An underwater arm's endless wrist turns in this housing, which also feeds oil at up to 230 bar to the rotating hand. Measured from the motor's face: the spindle has a 6005 bearing (47 x 12 mm) from 5 to 17 mm, behind the motor's 47 mm pilot, and a 45 mm journal from 27 to 106 mm with oil holes at 40 and 68 mm; its flange begins at 106 mm. Two M6 screws hold the motor, 37 mm either side of the axis. Arm plates 63 mm apart and 88 mm high clamp the housing by M6 screws at 30 and 90 mm, 35 mm above and below the axis. The hand carries 0.39 kN at 285 mm and turns with 76 N m. A bumper needs an M6 thread on the upper face at 91 mm. The hoses' elbows have M8 x 1 threads. Twelve a year, in sea water.

A block suits the flat arm plates better than a tube: 63 mm wide, 88 mm high and 105 mm long, 1 mm short of the spindle's flange. I mill it from 6061 and hard anodise it.

The ball bearing sits at the motor's end against a 4 mm wall. At the hand's end a 50 mm seat takes a wrapped bush, 20 mm long. With the load at 285 mm the bush carries 0.39 x 274 / 84 = 1.3 kN, or 1.4 MPa.

Oil crosses in two ring grooves at 40 and 68 mm, opposite the spindle's holes. Rotary seals at 30, 54 and 78 mm keep the two lines apart and the oil in. Their grooves are 52.5 mm wide and leave the thinnest wall, 5.25 mm to the sides. A ring that thin all along would see 23 x 26.25 / 5.25 = 115 MPa, which the alloy bears.

Hose ports open on the upper face, since plates cover both sides. The plates' screws lie 35 mm off the axis, outside the bores.

The model, in CadQuery:

```python
"""Wrist housing. The axis is z, from the motor's face toward the hand, and the arm's upper face lies at +x: UP here points toward the hand, AFT down from the upper face."""

import cadquery as cq

UP = (0, 0, 1)
AFT = (-1, 0, 0)
SIDES = (-1, 1)  # both ways from the axis
PITCH = {3: 0.5, 4: 0.7, 5: 0.8, 6: 1, 8: 1.25, 10: 1.5, 12: 1.75, 16: 2}  # ISO metric coarse
LEAD = 0.5  # lead-in chamfer


def drilled(at, along, d, depth):
    return cq.Workplane(cq.Plane(at, normal=along)).circle(d / 2).extrude(depth)


def tapped(at, along, d, depth, pitch=0):
    """A blind thread has three pitches of core hole below it."""
    pitch = pitch or PITCH[d]
    core = drilled(at, along, round(d - pitch, 1), depth + 3 * pitch)
    return drilled(at, along, d, depth).union(core)


BALL_OD = 47
BALL_W = 12
PILOT_L = 5
PISTON_L = 15
GLIDE_ROOM = 7.5
GLIDE_W = 3.2
SMALL_PORT = (8, 1)
INNER_GAP = 63
WRIST_L = 105
WRIST_H = 88
WRIST_SCREWS = [(z, s * 35) for z in (30, 90) for s in SIDES]  # along the housing, off its axis
ORBIT_BOLT_X = 37
SPINDLE_D = 45
WRIST_BUSH_OD = 50
WRIST_BUSH_L = 20
WRIST_WALL_D, WRIST_WALL_T = 41, 4
JAW_FLOOR = 38
JAW_TRAVEL = 17
JAW_STOP = JAW_FLOOR + PISTON_L + JAW_TRAVEL
OIL_Z, SWIVEL_SEAL_Z = (JAW_FLOOR + 2, JAW_STOP - 2), (30, 54, 78)
WRIST_BOLT_HOLES = [tapped((s * ORBIT_BOLT_X, 0, 0), UP, 6, 14) for s in SIDES]
WRIST_SIDE_HOLES = [tapped((x, s * INNER_GAP / 2, z), (0, -s, 0), 6, 14) for z, x in WRIST_SCREWS for s in SIDES]
BUMPER_Z = 91
WRIST_SIDE_HOLES += [tapped((WRIST_H / 2, 0, BUMPER_Z), AFT, 6, 10)]
WRIST_PORTS = [
    h
    for z in OIL_Z
    for h in (
        tapped((WRIST_H / 2, 0, z), AFT, SMALL_PORT[0], 9, SMALL_PORT[1]),
        drilled((WRIST_H / 2, 0, z), AFT, 4, (WRIST_H - SPINDLE_D) / 2 + 0.5),
    )
]

SWIVEL_D, WRIST_BUSH_Z = SPINDLE_D + 0.1, WRIST_L - WRIST_BUSH_L
WRIST_BORES = [
    (BALL_OD, 0, PILOT_L + BALL_W),
    (WRIST_WALL_D, 0, PILOT_L + BALL_W + WRIST_WALL_T),
    (SWIVEL_D, PILOT_L + BALL_W + WRIST_WALL_T, WRIST_L),
    (WRIST_BUSH_OD, WRIST_BUSH_Z, WRIST_L),
]
WRIST_GROOVES = [(SPINDLE_D + GLIDE_ROOM, z - GLIDE_W / 2, z + GLIDE_W / 2) for z in SWIVEL_SEAL_Z] + [(SPINDLE_D + 4, z - 2, z + 2) for z in OIL_Z]
WRIST_LEADS = [(BALL_OD, 0), (WRIST_BUSH_OD, WRIST_L), (SWIVEL_D, WRIST_BUSH_Z)]


def is_mouth(edge):
    return any(abs(edge.radius() - d / 2) < 1e-3 and abs(edge.Center().z - z) < 1e-3 for d, z in WRIST_LEADS)


housing = cq.Workplane("XY").box(WRIST_H, INNER_GAP, WRIST_L, centered=(True, True, False))
for d, start, end in WRIST_BORES + WRIST_GROOVES:
    housing = housing.cut(cq.Workplane("XY", origin=(0, 0, start)).circle(d / 2).extrude(end - start))
housing = housing.edges("%CIRCLE").filter(is_mouth).chamfer(LEAD)
for hole in WRIST_BOLT_HOLES + WRIST_SIDE_HOLES + WRIST_PORTS:
    housing = housing.cut(hole)

result = housing
```
